A 7.2 kg battery, 280 wide, 160 deep and 90 mm high, slides into a robot from the rear and plugs itself in. This part guides it, stops it and holds the fixed connector. Datum: the middle of the battery's front lower edge. The connector's nose is 44 × 16 mm, centred 45.5 mm up, with M4 threads at x = ±31; it is fixed to the stop's front. Its screws come from the battery's side, and their heads stand in a hollow round the nose, 76 × 24 mm and 5 mm deep, in the battery's front. The chassis is a flat plate with M4 threads at x = ±157, 45 mm behind the datum; a 30 mm wide strap over the battery shares those screws. A cross tube, 32 mm high, stands 3 mm ahead of the battery, and fuses begin at x = -172. Bumps push the battery forward with 144 N. 300 a year.

Only 3 mm lies between battery and cross tube, so the stop must be sheet metal. The tray is 1.5 mm S235, laser-cut, bent and zinc-plated, and the stop leaves 1.5 mm to the tube.

The stop is 14 mm high at both ends and rises to 63 mm in the middle, where it carries the connector behind a 45 × 17 mm window. With 144 N at the connector's height, the weakest line is where the rise begins: 144 N × 33 mm on a strip 176 mm wide gives 72 MPa, against 235 MPa yield.

Two side guides, 14 mm high, leave 1 mm on each side of the battery. They line it up closely enough for a floating connector without making it bind. The rear is open, so the battery slides in flat. Two ears reach to x = ±167, take the strap's screws and stay 5 mm clear of the fuses.

The part in FreeCAD (millimetres):

```python
"""Battery tray. Open to the rear: a guide on each side, and in front a stop that carries the connector.

The front is -y. The origin lies under the battery's middle, on the tray's underside; the brief's datum is at (0, -80, 1.5).
"""

import math
import FreeCAD as App
import Part
from FreeCAD import Vector

PLATE_Z = 96
PLATE_T = 4
PLATE_TOP = PLATE_Z + PLATE_T
BATTERY, BATTERY_Y, BATTERY_SHEET, STRAP_Y, STRAP_SCREW_X = (280, 160, 90), 240, 1.5, 205, 157
MATE_Z = 147
MATE_NOSE = (44, 16, 12)
MATE_SCREWS = 62
CLEAR = {3: 3.4, 4: 4.5, 5: 5.5, 6: 6.6, 8: 9}
SIDES = (1, -1)
UP = Vector(0, 0, 1)


def rounded(width, depth, r, t):
    """A plate on z = 0, centred on the z axis, with rounded corners."""
    plate = Part.makeBox(width, depth, t, Vector(-width / 2, -depth / 2, 0))
    return plate.makeFillet(r, [e for e in plate.Edges if e.BoundBox.ZLength > t / 2])


def flange(a, b, height, t):
    """A flange bent up from the edge a to b of a sheet that lies on z = 0 and on the edge's left; height is from the underside."""
    start = Vector(a[0], a[1], 0)
    along = Vector(b[0], b[1], 0) - start
    out = along.cross(UP).normalize()
    r, reach = t, 2 * t

    def at(u, z):
        return start + out * u + UP * z

    def bend(radius):
        c = radius * math.sqrt(0.5)
        return Part.Arc(at(0, reach - radius), at(c, reach - c), at(radius, reach)).toShape()

    section = Part.Wire([
        Part.makeLine(at(-1, 0), at(0, 0)),
        bend(reach),
        Part.makeLine(at(reach, reach), at(reach, height)),
        Part.makeLine(at(reach, height), at(r, height)),
        Part.makeLine(at(r, height), at(r, reach)),
        bend(r),
        Part.makeLine(at(0, t), at(-1, t)),
        Part.makeLine(at(-1, t), at(-1, 0)),
    ])
    return Part.Face(section).extrude(along)


def sided(points):
    return [(s * x, y) for s in SIDES for x, y in points]


long, deep, _ = BATTERY
half, front, mate = long / 2 + 1 - BATTERY_SHEET, BATTERY_SHEET - deep / 2, MATE_Z - PLATE_TOP

sheet = Part.makeBox(2 * half, deep, BATTERY_SHEET, Vector(-half, front, 0))
strap = rounded(2 * STRAP_SCREW_X + 20, 30, 4, BATTERY_SHEET)
strap.translate(Vector(0, STRAP_Y - BATTERY_Y, 0))
stop = flange((8 - half, front), (half - 8, front), mate + 16, BATTERY_SHEET)
guides = [flange(*[(s * half, y) for y in (-10, deep / 2 - 6)[::s]], 14, BATTERY_SHEET) for s in SIDES]

cuts = [Part.makeCylinder(CLEAR[4] / 2, BATTERY_SHEET + 2, Vector(x, y, -1))
        for x, y in sided([(STRAP_SCREW_X, STRAP_Y - BATTERY_Y)])]

# The stop's outline and the connector's openings, cut through towards the front
back, through = 1 - deep / 2, BATTERY_SHEET + 2
for s in SIDES:
    corners = [Vector(s * x, back, z) for x, z in ((half, 14), (half, 80), (42, 80), (42, mate + 16), (88, 14))]
    outline = Part.makePolygon(corners + corners[:1])
    cuts.append(Part.Face(outline).extrude(Vector(0, -through, 0)))
nose = rounded(MATE_NOSE[0] + 1, MATE_NOSE[1] + 1, 3, through)
nose.rotate(Vector(0, 0, 0), Vector(1, 0, 0), 90)
nose.translate(Vector(0, back, mate))
cuts.append(nose)
for x, z in sided([(MATE_SCREWS / 2, mate)]):
    cuts.append(Part.makeCylinder(CLEAR[4] / 2, through, Vector(x, back, z), Vector(0, -1, 0)))

tray = sheet.multiFuse([strap, stop] + guides).removeSplitter()
result = tray.cut(cuts).removeSplitter()
Part.show(result)
```
